This piece shields the front of a target vehicle's aluminium tub from lead-core rifle ball fired from 100 m and more. It also carries the towing eye. Heights are from the ground, widths from the centreline.

The tub's front is 536 mm wide, and 6 mm side armour stands on each side of it. Cooling air leaves the tub above height 510. A lower guard ends at 211, and its top edge must be covered. The lid's skirt hangs 18 mm ahead of the tub, down to 503.

The tub offers M8 threads 82 to each side at height 435. At 238 to each side and height 256 it has reinforced 10 mm holes that can be reached from inside. The eye, 83 mm high and 12 thick, is welded on 262 to the right, from height 203 up, and pulls forward with 2,700 N. Outdoor use; 60 a year.

Flat plate does the whole job, so this is one laser-cut blank of 6 mm wear steel, 450 HB. Its resistance to these rounds still needs a firing test.

A width of 548 mm covers the edges of the side armour as well as the tub. The top stops at 510, under the air outlets and behind the skirt, which overlaps it by 7 mm. The bottom at 203 laps over the lower guard.

Two 9 mm holes take the upper screws. At the lower points the plate isn't pierced: M8 studs are welded to its back and pass into the tub. The eye pulls 24 mm outboard of one stud, so the plate bends with 2,700 × 24 = 65 N m. Over the eye's 83 mm height that is 130 MPa. The plate is preheated for these welds. No other hole is cut: a round could pass through an open one of 11 mm, and behind the plate is only the tub's wall of 4 mm aluminium.

The model, in FreeCAD:

```python
"""Front plate."""

import FreeCAD as App
import Part
from FreeCAD import Vector

ARMOUR = 6
HULL_W = 548
ARMOUR_LOW = 203
ARMOUR_TOP = 510  # behind the skirt
FRONT_SCREWS = [(82, 435), (-82, 435)]
CLEAR = {3: 3.4, 4: 4.5, 5: 5.5, 6: 6.6, 8: 9, 10: 11, 12: 12.5, 20: 22}  # clearance holes


def holes(points, d):
    """Round holes, as cylinders to be cut."""
    return [Part.makeCylinder(d / 2, ARMOUR + 2, Vector(x, y, -1)) for x, y in points]


plate = Part.makeBox(HULL_W, ARMOUR_TOP - ARMOUR_LOW, ARMOUR, Vector(-HULL_W / 2, ARMOUR_LOW, 0))
plate = plate.cut(holes(FRONT_SCREWS, CLEAR[8]))

result = plate
Part.show(result)
```
